In the magazine, each shaft's bearing holder hangs under a sheet-metal tray. Two M4 screws come up through holder and tray, and something on top must take their threads. The mechanic slackens them from below to tension the chains, with the chains fitted, so no tool reaches the top side.

Take the shaft's centre and the tray's top face as zero. The screws are 12 mm left and right of the shaft's line and 20 mm toward the other shaft. A sprocket turns 4.35 mm above the tray and covers both screws. The chain passes on both sides, with its inner edges 20 mm from the line. A spacer of 14 mm diameter turns on the shaft.

The chains pull the holder with up to 100 N, and only the clamping holds it. Dew settles here. 40 a year.

Loose nuts would turn, and nobody could hold them. One plate with both threads cannot turn, because each screw holds it against the other.

It is laser-cut from 3 mm stainless 304, then drilled and tapped M4 at 24 mm spacing. Three millimetres give a little over four turns of thread and leave 1.35 mm under the sprocket. Holding 100 N by friction of 0.15 takes 670 N of clamping, or 335 N a screw, which four turns carry easily. Stainless does not rust in dew, and with a little grease on the threads the screws still turn after a season.

The outline is 34 x 14 mm with 4 mm corners. That leaves 3 mm to the chain on each side and 6 mm to the turning spacer, and it spreads the clamping over the thin tray.

CAD program (FreeCAD, mm):

```python
"""Nut plate. Lies on a tray, inside the chain. Its two screws are worked from below, with the chains on."""

import FreeCAD as App
import Part
from FreeCAD import Vector

HOLDER_BOLTS = (24, 20)
NUT_PLATE = (34, 14, 3)


def holder_holes():
    """Of the front shaft's holders; those of the return shaft are turned half round."""
    return [(s * HOLDER_BOLTS[0] / 2, HOLDER_BOLTS[1]) for s in (-1, 1)]


length, width, thickness = NUT_PLATE
plate = Part.makeBox(length, width, thickness, Vector(-length / 2, HOLDER_BOLTS[1] - width / 2, 0))
corners = [e for e in plate.Edges if e.BoundBox.ZLength > thickness / 2]
plate = plate.makeFillet(4, corners)
for at in holder_holes():
    plate = plate.cut(Part.makeCylinder(4 / 2, thickness, Vector(*at, 0)))

result = plate
Part.show(result)
```
